This is the round middle key of a toy's keypad, pressed 0.8 mm by a child's finger. Taking its axis and the circuit board's face as datum (Z forward), it moves in a 9.6 mm hole in a panel whose back is at Z 3.6 and whose front is at Z 10.9, curved to a radius of 31.3 mm about the toy's upright axis and leaning back 4.7 degrees toward the top; the panel may have hidden recesses beside the hole up to Z 6.8, and the flanges of the keys around it come within 5.6 mm of the axis. A rubber dome 3.4 mm across on the axis pushes it forward from Z 2.6 and closes after 0.6 mm, the mat round it has 1.9 mm holes down to the board 4.6 mm to the left and right, and 200,000 keys are needed a year.

A round key can turn in its hole, and then whatever ends its stroke would land on the rubber mat instead of the board. So clocking it is the main problem.

I use an ABS moulding, a 9.2 mm cap with 1.1 mm walls, open at the back. A flange 10.5 mm across and 1 mm thick holds it behind the panel and stays inside the 5.6 mm that the neighbours leave.

Two ribs, 1 mm wide on the left and 1.6 mm on the right as seen from the front, reach 5.2 mm from the axis and end 3 mm in front of the panel's back. They run in recesses that don't break through the front, so the key still looks round. With 0.15 mm of play there, the two 1.2 mm feet stay in line with their holes, which leave 0.35 mm all round.

With ribs alike, the key would also go in upside down. Its top slopes with the panel, and would then stand 1.2 mm proud at the upper edge and lie 0.2 mm deep at the lower one. So the right rib is the wider, and can't enter the left one's 1.3 mm recess. I ask the panel's designer to make the right recess 1.9 mm wide, which gives both ribs the same play.

The feet end 0.8 mm above the board and take a hard push. A 2.2 mm stem in the middle works the dome. The top stands about 0.5 mm proud of the panel.

The model, in build123d:

```python
"""Music key. Two ribs run in keyways behind the panel's face, and keep its feet over their holes in the mat.
The right rib is wider than the left one's keyway, so that the key can't go in upside down.
The origin is on the toy's upright axis: the key's own axis lies at X 0, Y 79.2, and the board's face at Z 20.4. Y is up and Z forward."""

import math
from build123d import *

DRAFT = 0.6
HEM_R = 40
FLANK = [(37.3, 16, 60), (33.4, 47, 250)]
HIP = [(29.3, 97, 14), (26.6, 105.2, 4), (20.6, 106.2), (19.6, 108.4, 1.2)]
KEYS_Y, KEY_R, KEY_STEM, KEY_TRAVEL = 79.2, 4.6, (6.7, 7.2), 0.8
KEY_FEET = [[(9.6, 1.2), (3.6, 10.6)], [(9.4, -1.2), (3.6, -11.5)]]
KEY_FOOT_D = 1.2
KEY_RIB_R = 5.2
KEY_RIB_W = 1
KEY_WIDE_RIB_W = 1.6  # the right rib; its keyway in the panel must be 1.9 wide, the left one's 1.3
KEY_RIB_L = 3
KEY_BACK = 24
KEY_FLANGE = 1
KEY_BOARD_Z = 20.4
CUT = Mode.SUBTRACT
FAR = 150
UPRIGHT = Plane(origin=(0, 0, 0), x_dir=(1, 0, 0), z_dir=(0, 1, 0))  # the toy's upright axis


def both(half):
    """A symmetric outline from the corners of its right half, bottom to top."""
    return [*half, *((-p[0], *p[1:]) for p in reversed(half) if p[0])]


def oblong(x0, x1, y0, y1, r=0):
    return [(x0, y0, r), (x1, y0, r), (x1, y1, r), (x0, y1, r)]


def outline(corners, grow=0.0):
    """A face through corners (x, y) or (x, y, radius), grown all round."""
    spots = [Vector(p[0], p[1]) for p in corners]
    sense = math.copysign(1, sum(a.cross(b).Z for a, b in zip(spots, spots[1:] + spots[:1])))
    ends = []
    for k, spot in enumerate(spots):
        come, go = (spot - spots[k - 1]).normalized(), (spots[(k + 1) % len(spots)] - spot).normalized()
        turn = math.atan2(come.cross(go).Z, come.dot(go))
        out = Vector(come.Y + go.Y, -come.X - go.X).normalized() * sense
        spot += out * (grow / math.cos(turn / 2))
        if len(corners[k]) < 3 or not corners[k][2]:
            ends.append([spot])
            continue
        bulge = math.copysign(1, turn * sense)
        r = max(corners[k][2] + grow * bulge, 0.1)
        leg = r * math.tan(abs(turn) / 2)
        ends.append([spot - come * leg, spot - out * (bulge * r * (1 / math.cos(turn / 2) - 1)), spot + go * leg])
    edges = []
    for here, there in zip(ends, ends[1:] + ends[:1]):
        edges += [Edge.make_three_point_arc(*here)] if len(here) == 3 else []
        edges.append(Edge.make_line(here[-1], there[0]))
    return Face(Wire(edges))


def lathe(half, grow=0.0):
    """The right half of a symmetric outline, grown all round."""
    return (outline(both(half), grow) & outline(oblong(0, FAR, -FAR, FAR))).faces()[0]


def slope(degrees):
    return math.tan(math.radians(degrees))


def prism(corners, z0, z1, draft=DRAFT, grow=0.0, at=Plane.XY):
    """The outline at z0, drawn to z1; it narrows on the way by the draft, or widens if that is negative."""
    faces = Pos(0, 0, z0) * outline(corners, grow), Pos(0, 0, z1) * outline(corners, grow - abs(z1 - z0) * slope(draft))
    return at * Solid.make_loft([f.outer_wire() for f in faces], ruled=True)


def turned(profile, at=Plane.XY, side=0):
    """The profile (radius, height) turned about the plane's normal; with a side, only the half that lies on that side of Z = 0."""
    face = profile if isinstance(profile, Face) else outline(profile)
    across = Vector(0, 0, side).cross(at.z_dir) if side else at.x_dir
    drawn = Plane(at.origin, x_dir=across, z_dir=across.cross(at.z_dir)) * face
    return Solid.revolve(drawn, 180 if side else 360, Axis(at.origin, at.z_dir))


def hollow(profile, at, side):
    """A whole turn of the profile, its seam away from the half that it cuts."""
    return turned(profile, Plane(at.origin, x_dir=(0, 0, -side), z_dir=at.z_dir))


def pin(spot, d, z0, z1, draft=DRAFT, at=Plane.XY):
    """A round post or core pin, d across at z0."""
    far = d / 2 - abs(z1 - z0) * slope(draft)
    return at * (Pos(*spot) * turned([(0, z0), (d / 2, z0), (far, z1), (0, z1)]))


def flank(side, grow=0.0):
    """The cone of the toy's skin, so much outside or inside it; the panel's front lies 0.5 outside."""
    return hollow(lathe([(HEM_R + 0.9, 0), *FLANK, (HIP[0][0] - 0.5, 103)], grow), UPRIGHT, side)


KEY_SPOTS = [*((way * KEY_STEM[0], KEYS_Y + up * KEY_STEM[1]) for up in (1, -1) for way in (-1, 1)), (0, KEYS_Y)]
KEY_STOPS = [*([(way * x, KEYS_Y + y) for x, y in feet] for feet in KEY_FEET for way in (-1, 1)), [(-KEY_R, KEYS_Y), (KEY_R, KEYS_Y)]]
KEY_RIBS = [*oblong(0, KEY_RIB_R, KEYS_Y - KEY_WIDE_RIB_W / 2, KEYS_Y + KEY_WIDE_RIB_W / 2),
            *oblong(0, -KEY_RIB_R, KEYS_Y + KEY_RIB_W / 2, KEYS_Y - KEY_RIB_W / 2)]  # one outline, stepped at the key's axis


def key_cap(body, k):
    """A hollow key with a flange behind the panel, a stem that stands on its dome, and two feet that end its stroke on the board.
    body(z0, z1, grow) is its outline drawn along Z."""
    back = KEY_BACK - KEY_FLANGE
    with BuildPart() as part:
        add(body(back + 0.5, 45, 0) & flank(1, 1))
        add(body(back, KEY_BACK, 0.65))
        add(body(back - 1, 45, -1.1) & flank(1, -0.3), mode=CUT)
        add(pin(KEY_SPOTS[k], 2.2, back, 45, -DRAFT) & flank(1, 0.4))
        add([pin(spot, KEY_FOOT_D, back + 0.5, KEY_BOARD_Z + KEY_TRAVEL) for spot in KEY_STOPS[k]])
    return part.part


with BuildPart() as part:
    add(key_cap(lambda z0, z1, grow: pin(KEY_SPOTS[4], 2 * (KEY_R + grow), z0, z1), 4))
    add(prism(KEY_RIBS, KEY_BACK - 0.5, KEY_BACK + KEY_RIB_L) - pin(KEY_SPOTS[4], 2 * KEY_R - 1, KEY_BACK - 1, 45, 0))

result = part.part
```
